- The grip by which a hand opens and shuts a 2 in valve.
- Datum: the top of the hub's 19 mm boss, on which this part rests, on the stem axis.
- Hub: a 14 mm square spigot with 1.5 mm corner radii comes up through the part, drives the stem and holds the part down.
- Above the hub: a 23 mm plate starting at 2.3, and an M8 nut, 13 mm across flats, which needs a socket. The stem's tip ends at 13.
- Below: the packing nut comes within 27.5 mm when shut.
- Room: 100 mm across, fingers included; up to 28 mm above the datum.
- Load: 350 N at the rim, by wet or gloved hands.
- Damp rooms; low cost matters.
- Volume: 20,000 a year.

At 20,000 a year press tools pay, and a shell of 1.5 mm DC01 steel uses little metal. It is blanked, dished, drawn, struck again for the flutes, trimmed and pierced. The rim is then skimmed, and the wheel tumbled and powder coated against damp.

The diameter is 88 mm, which leaves 6 mm a side for fingers; 350 N then gives 15.4 N m. Six flutes, 8 mm deep at the rim, keep a wet hand from slipping. They lean 5°, so that the shell opens downward and leaves the tool.

The middle is dished to a flat floor about 21.5 mm across, with sides at 42° that leave room for a socket. The top stands 13 mm above the datum, level with the stem's tip, so nothing sticks up into the palm. The 14 mm square hole takes the torque by shape. It is pierced after drawing, so that drawing can't distort it.

The model, in FreeCAD:

```python
"""Handwheel. Its origin is on the stem axis, 4.5 mm below the brief's datum: the top of the hub's boss is at Z = HUB_BOSS."""

from math import radians, sin, tan
import FreeCAD as App
import Part
from FreeCAD import Vector

WHEEL_D, WHEEL_TOP, SHOULDER_R = 88, 17.5, 15.5
SHEET = 1.5
HUB_BOSS = 4.5
FLOOR_AF, FLOOR_CORNER = 14, 1.5  # the square hole in the sheet, which the hub's spigot fills
FLOOR_D, FLOOR_R = 23, 2
DISH_ANGLE, CROWN_R = 42, 5
FLUTES, FLUTE_R, FLUTE_DEPTH, FLUTE_LEAN, FLUTE_BLEND = 6, 25, 8, 5, 7
RIM_Z, RIM_SLOPE = 2, 20  # at the lobes; the rim hangs lower in the flutes
FLOOR_Z = HUB_BOSS + SHEET

ORIGIN, Y_AXIS, Z_AXIS = Vector(0, 0, 0), Vector(0, 1, 0), Vector(0, 0, 1)


def section(points, rounds=None):
    """A closed face in the XZ plane; rounds gives the radius at a corner by its number."""
    rounds = rounds or {}
    corners = [Vector(x, 0, z) for x, z in points]
    runs = []
    for number, corner in enumerate(corners):
        if number not in rounds:
            runs.append((corner,))
            continue
        radius = rounds[number]
        back = (corners[number - 1] - corner).normalize()
        ahead = (corners[(number + 1) % len(corners)] - corner).normalize()
        half = back.getAngle(ahead) / 2
        setback = radius / tan(half)
        apex = corner + (back + ahead).normalize() * (radius / sin(half) - radius)
        runs.append((corner + back * setback, apex, corner + ahead * setback))

    edges = []
    for number, run in enumerate(runs):
        edges.append(Part.LineSegment(runs[number - 1][-1], run[0]).toShape())
        if len(run) == 3:
            edges.append(Part.Arc(*run).toShape())
    return Part.Face(Part.Wire(edges))


def make_wheel_form(inset):
    """All that lies under the sheet's top face (inset 0) or under its underside (inset SHEET): dish, shoulder and finger flutes."""
    shift, rim, foot = inset * tan(radians(DISH_ANGLE / 2)), WHEEL_D / 2 - inset, -WHEEL_TOP / 2
    crown = FLOOR_D / 2 + (WHEEL_TOP - FLOOR_Z) / tan(radians(DISH_ANGLE))
    form = section(
        [(0, FLOOR_Z - inset), (FLOOR_D / 2 + shift, FLOOR_Z - inset), (crown + shift, WHEEL_TOP - inset), (rim, WHEEL_TOP - inset),
         (rim, foot), (0, foot)],
        {1: FLOOR_R + inset, 2: CROWN_R - inset, 3: SHOULDER_R - inset},
    ).revolve(ORIGIN, Z_AXIS, 360)
    flute = Part.makeCylinder(FLUTE_R + inset, 3 * WHEEL_TOP, Vector(0, 0, -1.5 * WHEEL_TOP))
    flute.rotate(ORIGIN, Y_AXIS, -FLUTE_LEAN)
    flute.translate(Vector(WHEEL_D / 2 - FLUTE_DEPTH + FLUTE_R, 0, 0))
    flutes = []
    for i in range(FLUTES):
        copy = flute.copy()
        copy.rotate(ORIGIN, Z_AXIS, (180 + 360 * i) / FLUTES)
        flutes.append(copy)
    form = form.cut(flutes)
    # the flutes' edges on the shoulder and rim are splines, those on the foot are ellipses
    blended = [edge for edge in form.Edges
               if not edge.Degenerated and isinstance(edge.Curve, Part.BSplineCurve)]
    return form.makeFillet(FLUTE_BLEND - inset, blended)


def make_rim_trim():
    """The cone below which the drawn skirt is trimmed away."""
    return section(
        [(0, -WHEEL_TOP), (0, RIM_Z - WHEEL_D / 2 * tan(radians(RIM_SLOPE))),
         (WHEEL_D, RIM_Z + WHEEL_D / 2 * tan(radians(RIM_SLOPE))), (WHEEL_D, -WHEEL_TOP)]
    ).revolve(ORIGIN, Z_AXIS, 360)


square_hole = Part.makeBox(FLOOR_AF, FLOOR_AF, WHEEL_TOP, Vector(-FLOOR_AF / 2, -FLOOR_AF / 2, 0))
upright = [edge for edge in square_hole.Edges if abs(edge.tangentAt(edge.FirstParameter).z) > 0.5]
square_hole = square_hole.makeFillet(FLOOR_CORNER, upright)

wheel = (
    make_wheel_form(0)
    .cut(make_wheel_form(SHEET))
    .cut(make_rim_trim())
    .cut(square_hole)
    .removeSplitter()
)

result = wheel
Part.show(result)
```
